Each spray pump has two disc valves, and this part keeps the disc over its seat in both, so 4,000,000 are needed a year. From the seat, which has a 2.4 port, a 5.6 cage rises 4.0 to a shoulder. Above that a 6.4 pocket, 2.9 deep, has a ring groove 2.1 from the shoulder, and nothing may stand out of it. The silicone disc is 5 across and 1 thick and must lift 0.8 while the pump's whole flow passes. In one of the two valves a small spring, 3.2 outside and 3.0 long when fitted, presses on the disc with under 0.5 N and has to stay with this part during assembly. It works in water for 10,000 strokes.

A single shape serves both valves, injection-moulded in PP. A sleeve 2.8 long sits in the pocket. It is 6.5 across, a 0.1 press, and a 0.12 ring barb in the groove keeps it from creeping out.

Three legs reach 2.2 down into the cage. They leave 1.8 above the seat, so the 1.0 disc lifts 0.8 and stops on their tips. The gaps between the legs are 2 wide, more than the 2.4 port needs, and the liquid goes on through a 2.4 bore in the sleeve.

At their roots the legs close in to 3.1 and grip the spring's 3.2 end coil. Toward the tips they open, so the spring finds its way in and its other coils move freely. The whole part forms in one half of the mould.

CAD program (CadQuery, mm):

```python
"""Valve retainer. A sleeve on three legs, which limit the disc's lift; their roots grip the end coil of the check spring.

Its origin is on the pocket's shoulder, 4.0 above the seat; the legs point down to the seat.
"""

from math import radians, tan
import cadquery as cq

DRAFT = 0.6
SLOPE = tan(radians(DRAFT))
GRIP = 0.1  # on the diameter of press fits
RING = 0.12  # height of the ring barbs that keep press fits from working loose
PORT_D = 2.4
CAGE_D = 5.6
CHECK_SPRING_D = 3.2
RETAINER_D, RETAINER_L, RETAINER_BARB, LEG_L = 6.4, 2.8, 2.1, 2.2


def turn(*profile):
    """Revolves (radius, height) corners about the Z axis."""
    return cq.Workplane("XZ").polyline(profile).close().revolve(360, (0, 0, 0), (0, 1, 0))


def barb(d, crest, way=1):
    """The ring barb on a plug of diameter d, or its groove in a socket; the flank that holds lies that way, at 30 degrees to strip"""
    root, tip = d / 2 - 0.2, d / 2 + RING
    return turn((root, crest - way * 1.9), (tip - 0.02, crest - way * 0.4), (tip, crest), (root, crest + way * 0.55))


r, leg, port = (RETAINER_D + GRIP) / 2, CAGE_D / 2 - 0.15, PORT_D / 2
grip = (CHECK_SPRING_D - GRIP) / 2

legs = turn((grip + 0.3, -LEG_L), (leg - 0.1, -LEG_L), (leg, 0), (grip, 0), (grip, -0.4), (grip + 0.2, -0.8))
gaps = cq.Workplane("XY", origin=(0, 0, -LEG_L)).polarArray(r - 1, 0, 360, 3).rect(2.4, 2).extrude(LEG_L)
sleeve = turn((port, 0), (r - 0.2, 0), (r + SLOPE * 0.4, 0.4), (r + SLOPE * RETAINER_L, RETAINER_L), (port, RETAINER_L))

result = legs.cut(gaps).union(sleeve).union(barb(2 * r, RETAINER_BARB))
```
